When a spindle releases its tool, the air cylinder pushes the drawbar forward and must hold on to the shaft meanwhile, to spare the bearings. This part is what it holds. Lengths run rearward from the face of the bearing locknut.

- Shaft: M30 × 1.5 thread, ending at 18 mm.
- Rear cap, standing: 40.6 mm bore from 1 to 5 mm.
- Cylinder base, standing: a hook plate with a 42 mm bore, from 5 to 11 mm at rest, and behind it a 57 mm bore. It moves back 1 mm, then pulls rearward with up to 5.2 kN, always at standstill.
- In work the part turns at up to 24,000 rpm and may touch neither.
- The finished spindle is trimmed for balance at this end.
- A million releases; 1,500 parts a year.

The nut reaches through the hook plate with a 40 mm hub and catches it with a 55 mm flange. At rest the cylinder base leaves 1 mm round the hub, round the flange and in front of it, and the rear cap 0.3 mm round the hub, so nothing rubs at speed. That front gap is also the cylinder's float.

The flange is 6 mm thick. The hook presses on it 4 mm outside the hub: 5,200 × 4 / (π × 40 × 6² / 6) = 28 MPa in bending, low for 42CrMo4 even over a million pulls. The thread runs through all 18 mm.

Eight M4 holes in the flange take grub screws for the last balancing, and a pin spanner grips the same holes. The nut is turned, which keeps hub, flange and thread on one axis.

The thread is right-hand and only threadlocker secures it. That is a weak spot, because each start in the usual cutting direction tends to unscrew the nut. The torque is small: the nut's inertia is about 5.5 × 10⁻⁵ kg m², so even a run-up to 24,000 rpm (2,513 rad/s) in 1 s takes only 5.5 × 10⁻⁵ × 2,513 = 0.14 N m. Threadlocker that bears a mere 1 MPa holds π × 30 × 18 × 1 × 15 / 1,000 = 25 N m. It does so only on clean threads, so both are degreased, the nut is tightened against the locknut, and the threadlocker cures before the spindle first runs.

The part in build123d (millimetres):

```python
"""Reaction nut. Its holes and the nose nut's are the two planes in which the running spindle is trimmed; a pin spanner takes all eight."""

from math import cos, radians, sin
from typing import NamedTuple
from build123d import *

EDGE = 0.5
PITCH = {3: 0.5, 4: 0.7, 5: 0.8, 6: 1, 8: 1.25}
FORWARD = (0, 0, -1)
REAR_BORE = 30
REAR_W = 13
REAR_Z = 321
REAR_SPACER = 5
REAR_END = REAR_Z + 2 * REAR_W + REAR_SPACER
SHAFT_L = 382
SEAT_Z = 318
SEAT_L = 38
REAR_CAP_L = 13
LOCKNUT_L = 12
BASE_Z = SEAT_Z + SEAT_L + REAR_CAP_L
HOOK_T = 6
FLOAT = 1


class Holes(NamedTuple):
    """A line of a piece's hole table. With a pitch, d and depth are the thread's, and drill is the core hole's depth."""
    name: str
    places: list
    along: tuple
    d: float
    depth: float
    pitch: float = 0
    drill: float = 0
    counterbore: tuple = ()
    countersink: float = 0


def tapped(name, places, along, d, depth, pitch=0, drill=0):
    pitch = pitch or PITCH[d]
    return Holes(name, places, along, d, depth, pitch, drill or depth + 3 * pitch)


def polar(r, angle, z=0):
    return r * cos(radians(angle)), r * sin(radians(angle)), z


def bolt_circle(pcd, count, z=0, start=0):
    return [polar(pcd / 2, start + 360 * k / count, z) for k in range(count)]


def drill(table):
    """Cuts a hole table into the piece that is being built."""
    down = dict(align=(Align.CENTER, Align.CENTER, Align.MAX), mode=Mode.SUBTRACT)
    for h in table:
        with Locations(*[Plane(p, z_dir=-Vector(h.along)) for p in h.places]):
            Cylinder(h.d / 2, h.depth, **down)
            if h.drill > h.depth:
                Cylinder((h.d - h.pitch) / 2, h.drill, **down)
            if h.counterbore:
                Cylinder(h.counterbore[0] / 2, h.counterbore[1], **down)
            if h.countersink:
                Cone(h.d / 2, h.countersink / 2, (h.countersink - h.d) / 2, **down)


class Turned(NamedTuple):
    """A turned shape. Steps are (diameter, to z), or (from diameter, to diameter, to z) for a cone; grooves are (root diameter, from z, to z)."""
    outside: list
    inside: list
    grooves: list = []
    recesses: list = []
    edge: float = EDGE

    def outline(self):
        """(diameter, z) round the half section, rearward along the outside first, with its square edges broken."""
        sides = []
        for steps in (self.outside, self.inside):
            starts = [0, *(step[-1] for step in steps)]
            sides.append([p for z, step in zip(starts, steps) for p in ((step[0], z), (step[-2], step[-1]))])
        points, broken = list(dict.fromkeys(sides[0] + sides[1][::-1])), []
        for before, (d, z), after in zip(points[-1:] + points, points, points[1:] + points[:1]):
            a, b = (Vector((p[0] - d) / 2, p[1] - z) for p in (before, after))
            open_edge = d and ((d, z) in sides[0] or z in (0, self.outside[-1][-1]))
            square = open_edge and abs(a.dot(b)) < 1e-6 and a.cross(b).Z < 0 and min(a.length, b.length) > 1.9 * self.edge
            cuts = [v.normalized() * self.edge for v in (a, b)] if square and self.edge else [Vector()]
            broken += [(round(d + 2 * v.X, 4), round(z + v.Y, 4)) for v in cuts]
        return broken

    def section(self):
        with BuildSketch(Plane.XZ) as half:
            Polygon(*[(d / 2, z) for d, z in self.outline()], align=None)
            for side, grooves in ((Align.MIN, self.grooves), (Align.MAX, self.recesses)):
                for d, start, end in grooves:
                    with Locations((d / 2, start)):
                        Rectangle(d / 2, end - start, align=(side, Align.MIN), mode=Mode.SUBTRACT)
        return half.sketch


TAIL_THREAD = (REAR_BORE, 1.5)
REACTION_Z, REACTION_HUB, REACTION_D = REAR_END + LOCKNUT_L, 40, 55
REACTION_L, REACTION_NECK = SHAFT_L - REACTION_Z, BASE_Z + HOOK_T + FLOAT - REACTION_Z
REACTION_NUT = Turned([(REACTION_HUB, REACTION_NECK), (REACTION_D, REACTION_L)], [(TAIL_THREAD[0], REACTION_L)])
REACTION_HOLES = tapped("balancing holes", bolt_circle(47, 8, REACTION_L), FORWARD, 4, REACTION_L - REACTION_NECK, drill=REACTION_L - REACTION_NECK)
shape = REACTION_NUT
holes = [REACTION_HOLES]
flats = None

with BuildPart() as piece:
    revolve(shape.section(), Axis.Z)
    drill(holes)
    if flats:
        across, start, end = flats
        with Locations((0, 0, start)), PolarLocations(across / 2, 2):
            Box(across, 2 * across, end - start, align=(Align.MIN, Align.CENTER, Align.MIN), mode=Mode.SUBTRACT)

result = piece.part
```
